Solar cell strips in a flexible panel are wired in series by small conductors, five side by side per joint. Design one of them.

- Strips: 52.25 mm long in the direction of the conductor, 0.2 mm thick, 2 mm apart.
- With z = 0 at the strips' middle, it is soldered to the front of one (z = +0.1) and the back of the next (z = -0.1).
- Soft encapsulant fills 0.7 mm on either side of z = 0; keep 0.15 mm of it over the metal.
- The panel is drawn flexed to 440 mm radius, fronts outward.
- Current: 0.56 A each.
- Heat changes the distance between strips by 0.065 mm every day, for years.
- It must not press on the strips' brittle edges, and should shade little of the front.
- 6.8 million a year.

Daily movement governs this part. Soldered right up to both edges, it would stretch by 0.065 mm over 2 mm, or 3%, and soon break. I leave 14 mm free instead: a 5 mm rise, a 4 mm step through the gap and another 5 mm rise. The average strain falls to about 0.5%.

The rises have a second use. They lift the wire by 0.2 mm before it steps down, so that it clears the strip's edge by about 0.1 mm; a plain 4 mm step would dig into it.

A section of 1 x 0.2 mm carries 2.8 A/mm2, and five ribbons shade about 3% of the strip. The wave's crests reach z = ±0.5, which leaves 0.2 mm of encapsulant. Each soldered length is 45.25 mm, follows the 440 mm bow and stops 1 mm short of the strip's far edge.

Soft copper comes tinned on the spool and is crimped and cut as it feeds, which suits millions.

The model, in build123d:

```python
"""Ribbon. The origin is the middle of its section at the tip on a strip's front, 0.2 mm above the brief's z = 0; from there it starts along +y and bows toward -z."""

from math import atan, degrees, radians, sin
from build123d import *

WAFER = 156.75
CELL_T = 0.2
GAP = 2
CUTS = 3
STRIP = WAFER / CUTS
PITCH = STRIP + GAP
BOW_R = 440
RIBBON_W = 1
RIBBON_T = 0.2
RIBBON_LEVEL = (CELL_T + RIBBON_T) / 2
REACH = STRIP / 2 - 1  # from a strip's middle to a ribbon's tip
STEP_L, HUMP_L, HUMP_H = 4, 5, 0.2  # an unsoldered wave from one strip's front to the next one's back takes up heat movement
LAP_L = REACH + PITCH / 2 - STEP_L / 2 - HUMP_L


def lap(length, level):
    """A straight length of ribbon that flexes with the panel."""
    return -degrees(length / BOW_R), BOW_R + level


def jog(length, rise):
    """Two opposite bends that take a ribbon to another level."""
    angle, flex = 2 * degrees(atan(rise / length)), degrees(length / 2 / BOW_R)
    radius = length / 2 / sin(radians(abs(angle)))
    return [(angle - flex, radius), (-angle - flex, radius)]


OVER_STRIP = [lap(LAP_L, RIBBON_LEVEL), *jog(HUMP_L, HUMP_H)]
RIBBON = [*OVER_STRIP, *jog(STEP_L, -2 * (RIBBON_LEVEL + HUMP_H)), *jog(HUMP_L, HUMP_H), lap(LAP_L, -RIBBON_LEVEL)]
width = RIBBON_W
thick = RIBBON_T
moves = RIBBON

with BuildPart() as wire:
    with BuildLine() as path:
        at, way = Vector(), Vector(0, 1, 0)
        for move in moves:
            if isinstance(move, tuple):
                angle, radius = move
                chord = 2 * radius * sin(radians(abs(angle) / 2))
                run = TangentArc(at, at + way.rotate(Axis.X, angle / 2) * chord, tangent=way)
            else:
                run = Line(at, at + way * move)
            at, way = run @ 1, run % 1
    with BuildSketch(Plane.XZ):
        Rectangle(width, thick)
    sweep(path=path.wire())

result = wire.part
```
